Barrier chain for queues and closed areas is built from this one piece, 970 to a 36.6 m length and 29 million a year, each joined to the next with no hand work. It must accept trade connecting links and post hooks made for links 52 to 55 mm long and 29 to 34 mm wide with a bar up to 8 mm, and run freely through a 50 mm hole. Its parking hook is 5.5 mm wide and opens nearly 10 mm; the chain may be tugged with 80 N, lives outdoors in sun from -20 to +45 °C, and should weigh little over 4 kg in all, from cheap resin.

At 29 million a year the links have to be moulded through one another. The tool is in four quarters that draw at 45 degrees to the links' planes. An oval bar would trap them on its inner side, so flats at 44 degrees are cut inside the straight bars and run out toward the crowns.

HDPE is cheap, tough in the cold and light: 4.2 g a link, 4.1 kg a chain. A UV stabiliser goes in with the colour.

The link is 53 x 32 mm, with a bar 7.7 mm wide. I flatten it to 7 mm, because a thicker solid section would leave voids as it cools. The eye, about 38 x 17 mm, sets the pitch and leaves room for mould steel beside the neighbour's bar.

At 80 N the crown bends at about 9 MPa, well under HDPE's yield of about 25.

The part in CadQuery (millimetres):

```python
"""Chain link."""

import math
import cadquery as cq

LINK_L, LINK_W, LINK_D = 53, 32, 7.7
LINK_T = 7  # the bar is a little flattened, as a thicker one would leave voids
FLAT_ANGLE, FLAT_CUT, FLAT_BLEND = 44, 0.1, 2  # flats inside the solid bars let the mould's quarters draw at 45 degrees
LINK_R, LINK_END = (LINK_W - LINK_D) / 2, (LINK_L - LINK_D) / 2  # of its centre line

oval = cq.Workplane("XY").slot2D(2 * LINK_END, 2 * LINK_R)
eye = cq.Workplane("XY").slot2D(LINK_L - 2 * (LINK_D - FLAT_CUT), LINK_W - 2 * (LINK_D - FLAT_CUT))

link = (
    cq.Workplane("YZ", origin=(LINK_R - LINK_END, LINK_R, 0))
    .ellipse(LINK_D / 2, LINK_T / 2)
    .sweep(oval)
)
for side in (-1, 1):  # the flats run out toward the crowns
    for up in (-1, 1):
        draw = cq.Vector(0, side, up * math.tan(math.radians(FLAT_ANGLE))).normalized() * LINK_D
        link = link.cut(cq.Workplane(obj=cq.Solid.extrudeLinear(eye.val(), [], draw)))

link = (
    link.edges()
    .filter(lambda e: abs(e.positionAt(0.5).z) > LINK_D / 4 and e.Length() > 2 * LINK_D)
    .fillet(FLAT_BLEND)
)

result = link
```
